- Carries torque from a joint motor's rotor disc to three planets: 2.1 N m at peak, up to 2,560 rpm. 1,500 a year.
- Datum: the rear face of the front bearing's inner ring, against which the shaft seats. Depths run rearwards.
- Front bearing: 4 mm bore, depth −4 to 0. An M2.5 screw from the front clamps its inner ring; the screw's stub fills the bore down to −3.4.
- Planets: 36 teeth, module 0.4, 20°, shift −0.5, root radius 6.5, centres at radius 9.6, faces from 0.95 to 8.95.
- Rear bearing: 6 mm bore, depth 9.8 to 12.8. It runs on the disc's 5.98 mm sleeve, which surrounds the shaft from 9.4.
- Rotor disc: aluminium, reaching depth 16, where a magnet closes it.
- For repairs, shaft and disc draw out rearwards through the rear bearing.

A centre distance of 9.6 mm with 36-tooth planets leaves 12 teeth for the sun. A shift of +0.5 keeps so few teeth from being undercut. Full-height tips would measure 6.00 mm and jam in the rear bearing, so they are cut to 5.96 mm.

The planets press hard on these small flanks, hence case-hardened 16MnCr5. Twisting stress at the 4.2 mm root is 16 × 2,100 / (π × 4.2³) = 144 MPa.

The drive into the disc uses the same teeth, turned down to 4.8 mm. One hobbing pass cuts gear and spline, and 0.58 mm of wall remains in the disc's sleeve.

In front, the journal is ground to 3.99 mm. It ends at −3.2, 0.2 mm short of the screw's stub, so the screw clamps the bearing ring and not the shaft's end. The M2.5 thread is 4.1 mm deep, with 0.7 mm of steel round it in the journal.

The model, in CadQuery:

```python
"""Sun shaft. z runs forwards along the axis, and the brief's datum lies at z = -5: depth = -5 - z."""

from math import acos, cos, degrees, pi, radians, sin, tan
import cadquery as cq

FRONT_BEARING = (4, 11, 4)
FIT = 0.005  # radial play of the journal in the front bearing's bore: g6
SUN_JOURNAL_R = FRONT_BEARING[0] / 2 - FIT
FLOOR_Z = -1
FRONT_BEARING_Z = FLOOR_Z - FRONT_BEARING[2]
POST_Z = -14.3
MODULE, PRESSURE_ANGLE, SHIFT, THINNING = 0.4, 20, 0.5, 0.016
SUN_TEETH = 12
SUN_TIP_R, SUN_ROOT_R = (MODULE * (SUN_TEETH / 2 + SHIFT + k) for k in (0.95, -1.25))
TOOTH_LEAD = 0.4
END_CHAMFER = 0.2
SUN_END_Z, SPLINE_Z, SPLINE_END_Z, SPLINE_R = FLOOR_Z - 0.8, POST_Z - 0.1, -20.9, 2.4
SUN_THREAD, SUN_THREAD_DEPTH = 2.5, 4.1
PITCH = {2: 0.4, 2.5: 0.45, 3: 0.5, 4: 0.7}  # ISO coarse threads


def polar(r, angle):
    return cq.Vector(r * cos(radians(angle)), r * sin(radians(angle)), 0)


def tooth_half_angle(r, teeth, shift, thinning):
    """Half the angle, in degrees, that an involute tooth fills at radius r."""
    pressure = radians(PRESSURE_ANGLE)
    pitch_r = MODULE * teeth / 2
    roll = acos(min(1, pitch_r * cos(pressure) / r))
    thickness = MODULE * (pi / 2 + 2 * shift * tan(pressure)) - thinning
    return degrees(thickness / 2 / pitch_r + tan(pressure) - pressure - tan(roll) + roll)


def gear_outline(teeth, shift, root_r, tip_r, thinning):
    """Involute teeth, the first on +x, with rounded feet below the base circle."""
    start_r = MODULE * teeth / 2 * cos(radians(PRESSURE_ANGLE))
    flank = [(r, tooth_half_angle(r, teeth, shift, thinning)) for r in (start_r, (2 * start_r + tip_r) / 3, tip_r)]
    pitch = 360 / teeth
    foot = 0.39 * pitch
    tooth = []
    for side in (-1, 1):
        tooth.append(cq.Edge.makeThreePointArc(*[polar(r, side * half) for r, half in flank]))
        start_angle = side * flank[0][1]
        tooth.append(cq.Edge.makeTangentArc(polar(start_r, start_angle), polar(-1, start_angle), polar(root_r, side * foot)))
    tooth.append(cq.Edge.makeThreePointArc(*[polar(tip_r, side * flank[2][1]) for side in (-1, 0, 1)]))
    tooth.append(cq.Edge.makeThreePointArc(*[polar(root_r, a) for a in (foot, pitch / 2, pitch - foot)]))
    axis = cq.Vector(0, 0, 0), cq.Vector(0, 0, 1)
    return cq.Wire.assembleEdges([edge.rotate(*axis, k * pitch) for k in range(teeth) for edge in tooth])


def drilled_depth(d, depth):
    """How deep a blind thread of that depth is drilled."""
    return depth + 1.5 * PITCH[d] + 0.1


teeth = (
    cq.Workplane("XY")
    .add(gear_outline(SUN_TEETH, SHIFT, SUN_ROOT_R, SUN_TIP_R + 0.02, THINNING))
    .toPending()
    .extrude(SPLINE_END_Z)
)

sun = (
    cq.Workplane("XZ")
    .polyline([
        (0, SUN_END_Z),
        (SUN_JOURNAL_R - END_CHAMFER, SUN_END_Z),
        (SUN_JOURNAL_R, SUN_END_Z - END_CHAMFER),
        (SUN_JOURNAL_R, FRONT_BEARING_Z),
        (SUN_TIP_R - TOOTH_LEAD, FRONT_BEARING_Z),
        (SUN_TIP_R, FRONT_BEARING_Z - TOOTH_LEAD),
        (SUN_TIP_R, SPLINE_Z),
        (SPLINE_R, SPLINE_Z),
        (SPLINE_R, SPLINE_END_Z + END_CHAMFER),
        (SPLINE_R - END_CHAMFER, SPLINE_END_Z),
        (0, SPLINE_END_Z),
    ])
    .close()
    .revolve(360, (0, 0, 0), (0, 1, 0))
    .intersect(teeth)
)

# A blind thread and its core hole
result = (
    sun.faces(">Z")
    .workplane()
    .cboreHole(
        SUN_THREAD - PITCH[SUN_THREAD],
        SUN_THREAD,
        SUN_THREAD_DEPTH,
        drilled_depth(SUN_THREAD, SUN_THREAD_DEPTH),
    )
)
```
